Two gripper jaws need something to slide in. Take the underside of the gripper's body as zero, x across the jaws, y along their travel, depths downward.

Each jaw is a steel bar 7.92 wide, reaching from 0.04 to 24 deep, centred at x = ±12.5. Each moves 13 along y, in opposite directions. Between them, down to 13.5, lie their racks and a pinion 16 across and 13 deep. A 3 mm pin, 8 long, must stand up 3 into a slot under each bar at y = 0, as its end stop. The body has M4 threads at x ±32, y ±13, and 3 mm dowels reaching 4 down at (22, 15) and (−22, −15); these set the rack mesh.

Fingers load each bar with 50 N along y, about 70 deep. The jaws' heads pass in front of y = ±23. It hangs at the end of a robot arm, so weight counts. 500 a year, replaceable when worn.

The bars need straight, accurate tracks that a cutter can reach, so this is a block milled from 6061-T6, 78 x 44 x 32, with every track open at the top. The body above closes them.

A channel 33 wide and 14 deep clears racks and pinion. Two slots, 8 wide and 24.04 deep, guide the bars with 0.04 at each face. They run the full 44 because the fingers tip the bars: 50 N about 64 mm below the racks is 3.2 N m, or some 73 N at each end of the track. With a jaw fully out only 31 of its bar is held, and that rises to 103 N. The slides want grease.

The stop pins sit in 3.03 holes, 5 deep in the slot floors. Reamed 3.015 holes fit the dowels, and four 4.5 holes pass the screws. Two 14 mm bores, 28 deep, take out weight beside the slots.

CAD program (CadQuery, mm):

```python
"""Jaw guide."""

import cadquery as cq

CLEAR = {2.5: 2.9, 3: 3.4, 4: 4.5, 6: 6.6, 8: 9, 10: 11}
SLIP = 0.03
TIGHT = 0.015
GUIDE_W, GUIDE_DEEP, GUIDE_H, GUIDE_R = 78, 44, 32, 3
GUIDE_HOLLOW = (28, 14, 28)
GUIDE_SCREWS, GUIDE_DOWELS, GUIDE_DOWEL = (64, 26), ((22, 15), (-22, -15)), (3, 8)  # the dowels set the racks' mesh
SLOT_IN, SLOT_OUT, RACK_H, JAW_H, JAW_PLAY = 8.5, 16.5, 14, 24, 0.04
STOP_PIN = (3, 8)
STOP_UP = 3


def bored(body, points, d, deep):
    return body.workplaneFromTagged("top").pushPoints(points).hole(d, deep)


def reamed(body, points, d, deep):
    """A blind hole, with its drill's further way."""
    body = bored(body, points, d, deep)
    return bored(body, points, round(d) - 0.2, deep + 0.6)


STOP_X, SLOT_H, STOP_FOOT = (SLOT_IN + SLOT_OUT) / 2, JAW_H + JAW_PLAY, JAW_H - STOP_UP + STOP_PIN[1]


def make_jaw_guide():
    stops = [(-STOP_X, 0), (STOP_X, 0)]
    hollows = [(-GUIDE_HOLLOW[0], 0), (GUIDE_HOLLOW[0], 0)]
    body = (
        cq.Workplane("XY")
        .rect(GUIDE_W, GUIDE_DEEP)
        .extrude(-GUIDE_H)
        .edges("|Z")
        .fillet(GUIDE_R)
        .faces(">Z")
        .workplane(origin=(0, 0, 0))
        .tag("top")
        .rect(2 * SLOT_OUT, GUIDE_DEEP)
        .cutBlind(-RACK_H)
        .workplaneFromTagged("top")
        .pushPoints(stops)
        .rect(SLOT_OUT - SLOT_IN, GUIDE_DEEP)
        .cutBlind(-SLOT_H)
    )
    body = reamed(body, stops, STOP_PIN[0] + SLIP, STOP_FOOT)
    body = body.workplaneFromTagged("top").rarray(*GUIDE_SCREWS, 2, 2).hole(CLEAR[4])
    body = bored(body, hollows, *GUIDE_HOLLOW[1:])
    return reamed(body, GUIDE_DOWELS, GUIDE_DOWEL[0] + TIGHT, GUIDE_DOWEL[1] / 2 + 1)


result = make_jaw_guide()
```
